- Leads motor current from a cable clamp to one break of a contactor: 25 A continuously, 180 A for some seconds when the motor stalls.
- Datum: centre of the contact tip, on the moulded bed; y runs outward to the cable.
- Tip: silver-nickel disc, 8 mm across, on the top face. A moving bridge lands on it with 4.2 N.
- Bed: M4 threaded insert at y = 14.5, flush with the surface.
- Ribs on the bed, 10.4 mm apart, flank the tip end.
- Cable clamp: M5 screw from above at y = 24.7, for 4 to 6 mm² or a copper fork 10 mm wide.
- Under that screw the bed has a recess 7.6 mm long and 2.3 mm deep, with a deeper slot for the screw's end.
- An arc cover passes 2.3 mm above the bed.
- Open to cabinet air, -5 to +50 °C.
- 300,000 a year.

The piece is both conductor and nut. Brass C260 conducts well enough and takes a formed, tapped collar, so no separate nut is needed.

It is a flat bar, 34.7 × 10 × 2 mm. The narrowest section on the current's way is beside the 4.5 mm fixing hole: (10 - 4.5) × 2 = 11 mm², so 25 A means 2.3 A/mm². The 10 mm width leaves 0.2 mm to each rib, and the ribs keep the bar from swinging on its single screw. The 2 mm thickness passes under the arc cover with 0.3 mm to spare.

For the M5 clamp screw a collar is drawn 2 mm downward into the bed's recess. That gives 4 mm of thread, five turns at 0.8 mm pitch; the bare sheet would give two and a half.

A progressive die draws, taps and blanks it. The tip is brazed on next, and the bar is tinned only after that, with the tip masked: tin melts at 232 °C, far below brazing heat, and would run into the joint.

The model, in FreeCAD:

```python
"""Fixed contact."""

import FreeCAD as App
import Part
from FreeCAD import Vector

FREE_HOLE = 4.5
CONTACT_W = 10
CONTACT_T = 2
MAIN_SCREW_Y = 38.7
TIP_Y = 14
FIXING_Y = 28.5


def boss(at, d, span):
    return Part.makeCylinder(d / 2, max(span) - min(span), Vector(at[0], at[1], min(span)))


def collar(part, at, faces, d, rise=1):
    """A tapped collar, drawn from a plate's first face to `rise` thicknesses beyond its second."""
    first, second = faces
    rim = second + rise * (second - first)
    part = part.fuse(boss(at, d + abs(second - first), (second, rim)))
    return part.cut(boss(at, d, (first, rim)))


contact = Part.makeBox(CONTACT_W, MAIN_SCREW_Y - TIP_Y + 5.5 + 4.5, CONTACT_T, Vector(-CONTACT_W / 2, -4.5, 0))
contact = contact.makeFillet(1.5, [e for e in contact.Edges if e.BoundBox.ZLength > CONTACT_T / 2])
contact = contact.cut(boss((0, FIXING_Y - TIP_Y), FREE_HOLE, (0, CONTACT_T)))
contact = collar(contact, (0, MAIN_SCREW_Y - TIP_Y), (CONTACT_T, 0), 5)

result = contact.removeSplitter()
Part.show(result)
```
